An axial pump draws water through a pool robot's filter and throws it out on top. Design its propeller.

Datum: the step on the upright motor shaft; z up, in mm.

- Shaft: 8 diameter below the step; above it 6 diameter and 12 long, with a flat 0.6 deep; end tapped M3
- Duct: 67 inside, from z −2 to 26, opening slightly downward
- Finger guard: begins at z 21
- Duty: 20 m³/h upward against 9 kPa at 2,800 rpm, clockwise from above
- Torque: 0.3 N m, 0.4 at the motor's limit
- Fine sand that passes the filter; chlorinated water
- Volume: 20,000 a year

The flow is 5.6 l/s through about 3,400 mm² round the hub, or 1.6 m/s. A pitch of 70 mm would advance 3.3 m/s at 2,800 rpm; the difference is the slip that builds pressure. Whether it reaches 9 kPa must be tested.

Three blades reach 64 mm diameter, which leaves at least 1.5 mm to the duct for sand. Each spans 86° of the circle, so none overlaps the next. The propeller can therefore be injection moulded in a mould that opens straight along the axis, its parting line following the blades. Glass-filled PP keeps the blades stiff in water.

The reaction to the upward flow presses the hub onto the shaft's step, and an M3 screw only keeps it there. The flat drives it: 0.4 N m over 12 mm of length gives a mean pressure of about 15 MPa. For this the bore has no draft, and its flat lies 2.42 mm from the axis all along. A draft of 0.52° would open the flat by 0.11 mm toward the step, so only a short length near the shaft's end would bear; over 4 mm the mean would be about 46 MPa, too much for PP in the long run. The bore's round side is parallel too, as it takes the counterforce to the flat's. The mould needs a polished core pin for the bore, and a sleeve that pushes the hub off it.

The model, in CadQuery:

```python
"""Propeller. The shaft's step, z = 0 in the brief, is at z = 206 here (PROP_Z)."""

import math
import cadquery as cq

PUMP_SHAFT_END = 218
SHAFT_D = 8
PROP_D, PROP_Z, PROP_H, PROP_PITCH, PROP_SEAT = 64, 206, 17, 70, 6  # 20 m3/h against 9 kPa at 2800 rpm


def tan(angle):
    return math.tan(math.radians(angle))


def polar(r, angle):
    return r * math.cos(math.radians(angle)), r * math.sin(math.radians(angle))


def peg(d, z0, z1):
    """A round boss or hole, d across."""
    return cq.Workplane("XY", origin=(0, 0, z0)).circle(d / 2).extrude(z1 - z0)


def flatted(d, across, z0, z1):
    """A bore with a flat toward +y, without draft, so that it bears all along."""
    room = cq.Workplane("XY", origin=(0, -d, z0)).box(2 * d, across + d / 2, z1 - z0, centered=(True, False, False))
    return peg(d, z0, z1).intersect(room)


BLADE = [(0, 25), (8, 29.6), (16, 31.4), (25, 32), (34, 32), (43, 32), (52, 32), (61, 32), (70, 31.2), (78, 29), (86, 24)]  # angle, tip radius


def blade_z(angle):
    return PROP_Z + PROP_PITCH * angle / 360


def radial_loft(sections):
    """A solid through outlines (radius, z) that stand at angles round z."""
    return cq.Solid.makeLoft(
        [cq.Wire.makePolygon([cq.Vector(*polar(r, angle), z) for r, z in points], close=True) for angle, points in sections]
    )


def under_blade():
    """The room beneath one blade."""
    return radial_loft([(a, [(5.5, PROP_Z - 8), (36, PROP_Z - 8), (36, blade_z(a)), (5.5, blade_z(a))]) for a in range(-4, 93, 12)])


top = PROP_Z + PROP_H + 2
blade = radial_loft([(a, [(4.8, blade_z(a) - 1.7), (r * PROP_D / 64, blade_z(a) - 0.9), (r * PROP_D / 64, blade_z(a) + 0.9), (4.8, blade_z(a) + 1.7)]) for a, r in BLADE])

# the hub's draft turns round beneath the blades
height = top - (PROP_Z - 2)
cone = cq.Solid.makeCone(12.9 / 2, 12.9 / 2 + height * tan(0.55), height, cq.Vector(0, 0, PROP_Z - 2), cq.Vector(0, 0, 1))
root = under_blade().intersect(cone)

blades = cq.Workplane("XY").newObject(
    [shape.rotate(cq.Vector(0, 0, 0), cq.Vector(0, 0, 1), angle) for angle in (0, 120, 240) for shape in (blade, root)]
)

hub = (
    cq.Workplane("XZ")
    .polyline([(0, PROP_Z - 2), (6.3, PROP_Z - 2), (6.1, top), (0, top)])
    .close()
    .revolve(360, (0, 0, 0), (0, 1, 0))
    .faces(">Z")
    .edges()
    .fillet(0.6)
)

result = (
    hub.union(blades)
    .cut(peg(SHAFT_D + 0.4, PROP_Z - 3, PROP_Z))
    .cut(flatted(PROP_SEAT + 0.04, PROP_SEAT - 0.56, PROP_Z - 1, PUMP_SHAFT_END + 0.2))
    .cut(peg(3.3, PUMP_SHAFT_END, top + 1))
    .cut(peg(6.4, PUMP_SHAFT_END + 2.5, top + 1))
)
```
